The dealer's name goes on a small plate low on the front of an advertising robot. It sits on a smooth field of the ABS front cover.

All heights are above the floor, and widths are from the middle.
- A groove 2 mm wide bounds the field. Its centre line runs from 28 mm at height 575 to 74 mm at height 360.
- A lamp fills the field above height 490.
- The surface slopes 29° from upright. Above height 446 it begins to curve towards upright with a radius of 330 mm, hollow as seen from the front.

Knees press here with up to 100 N, and cleaners wipe it daily. It must not be possible to pick it off, and nothing may pass through the cover. We need 600 a year.

ABS on ABS can be solvent-cemented over the whole back, which nobody picks off and which needs no hole. So the plate is 2 mm ABS sheet, cut by laser; with full support behind it a knee can't bend it.

The outline repeats the field's taper: 96 mm wide at the top and 134 mm at the foot, with 12 mm corners that don't catch a cloth. That leaves about 5 mm to the groove at the top and 3 mm at the foot.

It reaches from height 375 to 453, or 89 mm along the slope. The last 8 mm lie on the start of the hollow curve, where the cover rises above the flat by only 8² / (2 × 330) = 0.1 mm. A flat plate touches there with its top edge, and stands off by less than 0.1 mm below it. The cement fills that, so the plate needs no forming.

CAD program (CadQuery, mm):

```python
"""Badge plate. The origin is the middle of its back, at height 414 on the cover; y runs up the slope and z out of the cover."""

from math import cos, radians, sin, sqrt, tan
import cadquery as cq

WAIST_Z = 586
LEAN, FRONT_Y = 9, -145  # the front face leans back; its place at the waist seam
KNEE_Z, KNEE_R, APRON = 497, 330, 29  # below the knee it sweeps out to the prow
BADGE = ((48, 453), (67, 375), 12)
BADGE_T = 2


def front_y(z):
    """The front face at a height."""
    upper, lower = radians(LEAN), radians(APRON)
    knee, leg = FRONT_Y + (KNEE_Z - WAIST_Z) * tan(upper), KNEE_R * tan((lower - upper) / 2)
    if z >= KNEE_Z + leg * cos(upper) or z <= KNEE_Z - leg * cos(lower):
        return knee + (z - KNEE_Z) * tan(upper if z > KNEE_Z else lower)
    y0, z0 = knee + leg * sin(upper) - KNEE_R * cos(upper), KNEE_Z + leg * cos(upper) + KNEE_R * sin(upper)
    return y0 + sqrt(KNEE_R**2 - (z - z0) ** 2)


def seen(z):
    """How far up the badge a height on the front face lies, seen square to the badge."""
    middle = (BADGE[0][1] + BADGE[1][1]) / 2
    return (front_y(z) - front_y(middle)) * sin(radians(APRON)) + (z - middle) * cos(radians(APRON))


(top, z1), (foot, z0), radius = BADGE

result = (
    cq.Workplane("XY")
    .polyline([(-foot, seen(z0)), (foot, seen(z0)), (top, seen(z1)), (-top, seen(z1))])
    .close()
    .extrude(BADGE_T)
    .edges("|Z")
    .fillet(radius)
)
```
